A small DC motor needs sprung contacts on its commutator, two per motor, so 4,000,000 a year.

The track is 3.8 mm across and 2.4 long, with larger rings at both ends. The rotor can shift 0.15 along its axis. Put x and y through that axis at mid-track. The contact is fixed to a terminal whose flat face, 3.2 x 2.6, lies at y = 9.2, centred on x = 0. Two 0.5 mm pips on it, 1.6 apart along x, are peened over. The contact must touch the track at x = −1.9, y = 0.

Press with 0.02 to 0.03 N: less bounces, more wears. It carries 0.06 A in normal running and 0.52 A at a short stall. Life is 130 million turns, both ways, on a greased track.

During assembly a pin pushes the free end aside at y = −4.8. Keep the free end above y = −8.

So light a force over a rubbing life calls for a long, thin spring with a hard contact face. I stamp it from phosphor-bronze strip, 0.07 mm thick, inlaid with silver-palladium where it rubs.

The foot lies on the terminal with two 0.55 mm holes for the pips. A bend of 0.2 mm inner radius turns the leaf along the track's side. It is 1.6 mm wide, which leaves 0.4 mm to each ring, or 0.25 with the rotor shifted. It runs 5.4 mm past the axis so that the pin can catch it.

Two slits, 12 mm long, make three fingers of 0.4 mm. If one bounces, the others still conduct. Bent 9 degrees past its seated angle, the leaf presses with 3 × 110,000 × 3.4e-5 × 1.43 / 9³ = 0.022 N on the fingers' section; the solid root raises that to 0.026 N, at about 180 MPa.

CAD program (build123d, mm):

```python
"""Brush, drawn as seated on the track; it is made with the arm bent 9 degrees further, toward +x.

The foot's back lies on y = 0; the arm runs to -y, with its contact face toward +x.
"""

from build123d import *

FIT = 0.05  # play of a stamping in its seat
BARREL_D = 3.4
SEGMENT_T = 0.2
TRACK_D = BARREL_D + 2 * SEGMENT_T
BRUSH_T, BRUSH_W, BRUSH_BEND_R = 0.07, 1.6, 0.2
BRUSH_ROOT_R = 9.2
BRUSH_OVERHANG = 5.4
FINGERS, FINGER_GAP, FINGER_L = 3, 0.2, 12
FINGER_W = (BRUSH_W - (FINGERS - 1) * FINGER_GAP) / FINGERS
HEAD_W = 3.2
PIP_D = 0.5
PIP_PITCH = 1.6


def corner(sketch, x, y):
    """The sketch's vertex nearest to a point."""
    return sketch.vertices().sort_by_distance((x, y, 0))[0]


face, tip = -TRACK_D / 2, -BRUSH_ROOT_R - BRUSH_OVERHANG
with BuildPart() as brush:
    with BuildSketch() as section:
        Polygon((HEAD_W / 2, 0), (face - BRUSH_T, 0), (face - BRUSH_T, tip), (face, tip), (face, -BRUSH_T), (HEAD_W / 2, -BRUSH_T), align=None)
        fillet(corner(section, face, -BRUSH_T), BRUSH_BEND_R)
        fillet(corner(section, face - BRUSH_T, 0), BRUSH_BEND_R + BRUSH_T)
    extrude(amount=BRUSH_W / 2, both=True)
    with BuildSketch(Plane.YZ):
        with Locations((tip, 0)):
            with GridLocations(0, FINGER_W + FINGER_GAP, 1, FINGERS - 1):
                SlotOverall(2 * FINGER_L, FINGER_GAP)
    extrude(amount=-TRACK_D, mode=Mode.SUBTRACT)
    with Locations(Plane.XZ):
        with GridLocations(PIP_PITCH, 0, 2, 1):
            Hole((PIP_D + FIT) / 2, 2 * BRUSH_T)

result = brush.part
```
